The control gear of a servo press is mounted and wired on a plate at the bench, then goes into the cabinet through its rear opening, 546 x 366 mm. The plate must also earth the gear's metal feet. It is itself earthed through the mains filter's case and the earth terminal on the lower rail, both wired to the cabinet's earth bar.

Points are x/z in mm from the opening's centre, seen from the door. Two uprights behind the plate have M6 threads at x ±248, z ±160.

M4 screws:
- wiring ducts: x -65 and 215, at z -161, 0 and 161
- upper rail: -72/80, 158/80
- lower rail: -73/-80, 223/-80
- servo drive: -168/160, -168/-20
- mains filter: -206/-105, -130/-105

M3 spacers:
- amplifier: x 182 and 228, at z 32 and 92
- cable clip: 194/139

The gear weighs about 6 kg. Once the plate is in, gear is changed from the door side only. Indoors, 150 a year.

The opening sets the size. At 520 x 350 mm the plate passes through with 13 mm to spare at each side and 8 mm above and below, so it can be wired on the bench. The corners have a 5 mm radius.

It is S235, 4.76 mm thick, laser-cut and left flat. With nobody behind it to hold nuts, ducts, rails, drive, filter and spacers screw into the plate itself: 14 threads M4 and five M3. The thickness gives an M4 screw 4.76 / 0.7 = 6.8 turns, enough for 6 kg of gear without inserts.

Four 6.6 mm holes at x ±248, z ±160 take the M6 screws into the uprights. They are 12 mm from the side edges, clear of the gear.

The plate is zinc-plated and not painted. Paint would insulate the filter's feet and the lower rail, through which the plate is earthed, and the drive's feet and the cable clip, which are earthed through the plate.

The part in FreeCAD (millimetres):

```python
"""Mounting plate, drawn flat from its middle: x as seen from the door, y for the height z; the gear's side lies on z = 0."""

import FreeCAD as App
import Part
from FreeCAD import Vector

SIDES = (-1, 1)
CLEAR = {3: 3.4, 4: 4.5, 5: 5.5, 6: 6.6, 8: 9, 10: 11, 12: 13.5, 16: 18}
gear_w, gear_h, gear_t = 520, 350, 4.76
post_x = 248
gear_screw_z = 160
duct_l = 320
duct_x = -75
duct_zs = (-161, 0, 161)
upper_row, lower_row = 80, -80
upper_rail_l = 270
upper_rail_x = -43
lower_rail_l = 336
drive_at, filter_at, board_at = (168, 70), (168, -105), (-205, 62)
drive_holes = [(0, s * 90) for s in SIDES]
filter_holes = [(s * 38, 0) for s in SIDES]
board_holes = [(sx * 23, sy * 30) for sx in SIDES for sy in SIDES]
clip_reach = 11
cell_clip_at = (board_at[0] + clip_reach, board_at[1] + 77)


def slab(w, h, z0, z1, r):
    box = Part.makeBox(w, h, z1 - z0, Vector(-w / 2, -h / 2, z0))
    corners = [e for e in box.Edges if e.BoundBox.ZLength > (z1 - z0) / 2]
    return box.makeFillet(r, corners)


def drill(places, d, depth):
    """Holes from each place, against its z."""
    return [Part.makeCylinder(d / 2, depth, p - Vector(0, 0, depth)) for p in places]


def spots(place, points):
    return [place + Vector(*p) for p in points]


def on_gear(x, z):
    """A place on the plate, from its middle; x is given as seen from behind the plate, so its sign is turned."""
    return Vector(-x, z, 0)


def ends_of(length):
    """The two fixing holes of a duct or mounting rail."""
    return [(s * (length / 2 - 20), 0) for s in SIDES]


duct_places = [on_gear(duct_x, z) for z in duct_zs]
upper_rail_place, lower_rail_place = on_gear(upper_rail_x, upper_row), on_gear(duct_x, lower_row)
duct_fixings = [h for p in duct_places for h in spots(p, ends_of(duct_l))]
rail_fixings = [*spots(upper_rail_place, ends_of(upper_rail_l)), *spots(lower_rail_place, ends_of(lower_rail_l))]
gear_fixings = [*spots(on_gear(*drive_at), drive_holes), *spots(on_gear(*filter_at), filter_holes)]
board_fixings = spots(on_gear(*board_at), board_holes)
spacer_fixings = [*board_fixings, on_gear(*cell_clip_at)]

part = slab(gear_w, gear_h, -gear_t, 0, 5)
holes = drill([Vector(sx * post_x, sy * gear_screw_z, 0) for sx in SIDES for sy in SIDES], CLEAR[6], gear_t)
holes += drill([*duct_fixings, *rail_fixings, *gear_fixings], 4, gear_t)
holes += drill(spacer_fixings, 3, gear_t)

result = part.cut(holes)
Part.show(result)
```
